Needed 400 times a year, this shaft carries a drive wheel of a pallet vehicle and joins it to its gearbox. Along the axis from the wheel's inner face, the hub has a 25 mm bore 32 deep outward with an 8 x 7 x 25 key; inboard, two ball bearings of 25 bore and 15 width begin at 7 and 50, with a loose sleeve between them, and the gearbox's hollow output, 20 bore with a 6 x 6 x 32 key, runs from 75 to 119. The wheel's load is 1.9 kN, acting 25 outward of the datum, the peak torque is 110 N m, and the wheel must come off from outside without disturbing the bearings.

Everything is stacked from one shoulder, 32 across and 7 wide. The wheel sits against one side and the bearings against the other, so the wheel comes off and leaves them in place. A circlip groove behind the inner bearing closes the stack.

The outer end stops 1 mm short of the hub's face. A washer under an M8 screw in the tapped end therefore clamps the hub, not the shaft.

The 20 mm stub is the most stressed place: 110 N m gives 70 MPa of shear before the keyway's notch is counted, and its key presses on the bore's side at about 170 MPa. Bending at the outer bearing is 1900 x 39.5 / 1534 = 49 MPa. With load that reverses every turn, I choose 42CrMo4.

It is turned in two chuckings, with bearing seats at 25.01 and sliding seats 0.02 under size. The keyways are milled.

The model, in CadQuery:

```python
"""Axle."""

import math
import cadquery as cq

PITCH = {3: 0.5, 4: 0.7, 5: 0.8, 6: 1, 8: 1.25, 10: 1.5}
HUB_WEB = 32
BEARING_D = 25
BEARING_W = 15
BEARING_GAP = 28
SHOULDER_D, SHOULDER_W, STUB_D, STUB_L, CLIP_GROOVE = 32, 7, 20, 44, (23.9, 1.3)  # DIN 471 25 x 1.2
WHEEL_KEY = (8, 7, 25, 4)
STUB_KEY = (6, 6, 32, 3.5)
RUNNING = 0.02


def tan(degrees):
    return math.tan(math.radians(degrees))


def turned(profile):
    """A solid of revolution about z from its (radius, z) corners."""
    return cq.Workplane("XZ").polyline(profile).close().revolve(360, (0, 0), (0, 1))


def key_seat(d, key, z):
    """The plane of a keyway's floor on the +x side of a shaft along z."""
    return cq.Plane(origin=(d / 2 - key[3], 0, z), xDir=(0, 0, 1), normal=(1, 0, 0))


def keyway(d, key, z):
    return cq.Workplane(key_seat(d, key, z)).slot2D(key[2], key[0]).extrude(key[1])


def tapped_hole(d, depth):
    """A blind tapped hole from z = 0 downward, with its tap drill and the drill's point."""
    core, drilled = (d - PITCH[d]) / 2, depth + 4 * PITCH[d]
    return turned([(0, 0), (d / 2, 0), (d / 2, -depth), (core, -depth), (core, -drilled), (0, -drilled - core * tan(31))])


INNER_BEARING = -SHOULDER_W - 2 * BEARING_W - BEARING_GAP  # along the axle, from the wheel's inner face
SEAT_R, FIT_R, STUB_R = BEARING_D / 2 + 0.005, (BEARING_D - RUNNING) / 2, (STUB_D - RUNNING) / 2  # k5 under the bearings, g6 in wheel and gearbox
STUB_END, AXLE_END = INNER_BEARING - 5 - STUB_L, HUB_WEB - 1
AXLE_PROFILE = [(STUB_R - 1, STUB_END), (STUB_R, STUB_END + 1), (STUB_R, INNER_BEARING - 5), (SEAT_R - 0.8, INNER_BEARING - 5), (SEAT_R, INNER_BEARING - 4.2),
                (SEAT_R, -SHOULDER_W), (SHOULDER_D / 2, -SHOULDER_W), (SHOULDER_D / 2, 0), (FIT_R, 0), (FIT_R, AXLE_END - 1), (FIT_R - 1, AXLE_END)]
WHEEL_KEY_Z, STUB_KEY_Z, AXLE_TAP = AXLE_END / 2, STUB_END + STUB_L / 2, 18

clip_groove = (
    cq.Workplane("XY", origin=(0, 0, INNER_BEARING - CLIP_GROOVE[1]))
    .circle(SHOULDER_D / 2)
    .circle(CLIP_GROOVE[0] / 2)
    .extrude(CLIP_GROOVE[1])
)

axle = (
    turned([(0, STUB_END), *AXLE_PROFILE, (0, AXLE_END)])
    .cut(clip_groove)
    .cut(tapped_hole(8, AXLE_TAP).translate((0, 0, AXLE_END)))
    .cut(keyway(BEARING_D, WHEEL_KEY, WHEEL_KEY_Z))
    .cut(keyway(STUB_D, STUB_KEY, STUB_KEY_Z))
)

result = axle
```
